- Carries a round tool stub beside the axis of a robot's tool flange.
- Datum: where the flange's axis meets the adapter's back face, z forward.
- Behind it: a disc 125 mm across and 12 mm thick, with a pilot 62.92 mm across and 5 mm high. An 8 mm dowel at y = +50 stands 10 mm proud.
- Six M8 screws on a 100 mm circle, the first at y = 0, pass from the front through adapter and disc into the flange.
- The stub, 64 mm across, stands on the front face at y = -78. Its two M8 threads lie at x = ±20, and its screws come from behind.
- No screw head may stand out of either face.
- Load: 1,200 N in any direction, 138 mm ahead of the datum and 180 mm off the axis.
- Indoor use with oil mist; 1,200 a year.

The part is flat and must be true on both faces, so I laser cut it from C45 plate, face both sides to 22 mm, drill it and blacken it.

The thickness lets M8 heads sink into 9 mm counterbores from either side and leaves 13 mm under them. At worst the load lies across the axis from the stub, 258 mm from the line of the stub's screws and 127 mm ahead of the plate's middle. At that distance, 288 mm in all, 1,200 N bends the plate with 345 N m. Across the stub's screws the plate is 107 mm wide, or 77 mm less the counterbores, so the stress is about 56 N/mm², far below the 300 N/mm² at which C45 yields.

The stub's two screws alone don't keep it from turning. A sideways 1,200 N, 258 mm from the stub's axis, twists it with 310 N m. Two M8 screws of class 10.9, at 25 kN each, 20 mm from that axis and with a friction of 0.15, hold only 150 N m, so the stub would slip in the screws' clearance and work them loose. Two hardened dowels, 8 mm across, 20 mm long and 40 mm apart, therefore take the twist. With its share of the sideways push, the more heavily loaded one carries 8.4 kN, or about 170 N/mm² in shear, which a hardened pin bears easily. Their reamed holes in the plate are 11 mm deep from the front, at x = 0 and y = -58 and -98. I ask the stub's designer for two reamed holes to match, also 8 mm across and 11 mm deep.

A 63 mm bore, 6 mm deep, takes the pilot without bottoming. The reamed hole for the flange's dowel is 11 mm deep for the same reason.

The outline is 129 mm wide round the flange and narrows to 86 mm at its end, 126 mm from the axis. That leaves 20 mm beside the stub and 16 mm beyond it. The nearest flange screws' counterbores clear the stub by 3 mm, so a key still reaches them.

The model, in OpenSCAD:

```openscad
// Tool adapter.

$fn = 96;

LEAD_IN = 0.8;
CLEAR = 9;  // M8
// ISO 9409-1-100-6-M8
TOOL_OD = 125;
TOOL_PCD = 100;
TOOL_BORE = 63;
TOOL_DOWEL = 8;
ADAPTER_T = 22;
ADAPTER_REACH = 126;
ADAPTER_W = 86;
SPIGOT_AT = 78;
DISC_PILOT = 5;

HEAD_D = 15;
HEAD_DEPTH = 9;
DOWEL_DEPTH = 11;
eps = 0.01;

TOOL_POINTS = [for (k = [0:5]) TOOL_PCD / 2 * [cos(k * 60), sin(k * 60)]];
DOWEL_AT = [0, TOOL_PCD / 2];
SPIGOT_POINTS = [for (s = [-1, 1]) [s * 20, -SPIGOT_AT]];
SPIGOT_DOWELS = [for (s = [-1, 1]) [0, s * 20 - SPIGOT_AT]];  // they keep the stub from turning

function unit(v) = v / norm(v);

// The arc that rounds the convex corner p between its neighbours a and b.
function corner(a, p, b, r) =
    let (
        u = unit(a - p),
        v = unit(b - p),
        angle = acos(u * v),
        centre = p + unit(u + v) * r / sin(angle / 2),
        start = p + u * r / tan(angle / 2) - centre,
        from = atan2(start[1], start[0]),
        sweep = 180 - angle,
        steps = ceil(sweep / 2)
    )
    [for (i = [0:steps]) centre + r * [cos(from + sweep * i / steps), sin(from + sweep * i / steps)]];

// A convex polygon, counterclockwise; the third number rounds that corner.
module outline(points) {
    n = len(points);
    xy = [for (p = points) [p[0], p[1]]];
    polygon([
        for (i = [0:n - 1])
            each corner(xy[(i + n - 1) % n], xy[i], xy[(i + 1) % n], points[i][2])
    ]);
}

module rods(points, d, low, high) {
    for (p = points)
        translate([p[0], p[1], low])
            cylinder(d = d, h = high - low);
}

module adapter_outline() {
    half = TOOL_OD / 2 + 2;
    outline([
        [half, 36, 6],
        [36, half, 6],
        [-36, half, 6],
        [-half, 36, 6],
        [-half, -30, 60],
        [-ADAPTER_W / 2, -ADAPTER_REACH, 12],
        [ADAPTER_W / 2, -ADAPTER_REACH, 12],
        [half, -30, 60]
    ]);
}

module centring_bore() {
    r = TOOL_BORE / 2;
    translate([0, 0, -eps]) {
        cylinder(r = r, h = DISC_PILOT + 1 + eps);
        cylinder(r1 = r + LEAD_IN + eps, r2 = r, h = LEAD_IN + eps);
    }
}

difference() {
    linear_extrude(ADAPTER_T)
        adapter_outline();

    centring_bore();

    // dowel hole
    rods([DOWEL_AT], TOOL_DOWEL, -eps, DOWEL_DEPTH);

    // spigot counterbores
    rods(SPIGOT_POINTS, HEAD_D, -eps, HEAD_DEPTH);

    // spigot screw holes
    rods(SPIGOT_POINTS, CLEAR, HEAD_DEPTH - eps, ADAPTER_T + 1);

    // counterbores
    rods(TOOL_POINTS, HEAD_D, ADAPTER_T - HEAD_DEPTH, ADAPTER_T + eps);

    // screw holes
    rods(TOOL_POINTS, CLEAR, -1, ADAPTER_T - HEAD_DEPTH + eps);

    // spigot dowel holes
    rods(SPIGOT_DOWELS, TOOL_DOWEL, ADAPTER_T - DOWEL_DEPTH, ADAPTER_T + eps);
}
```
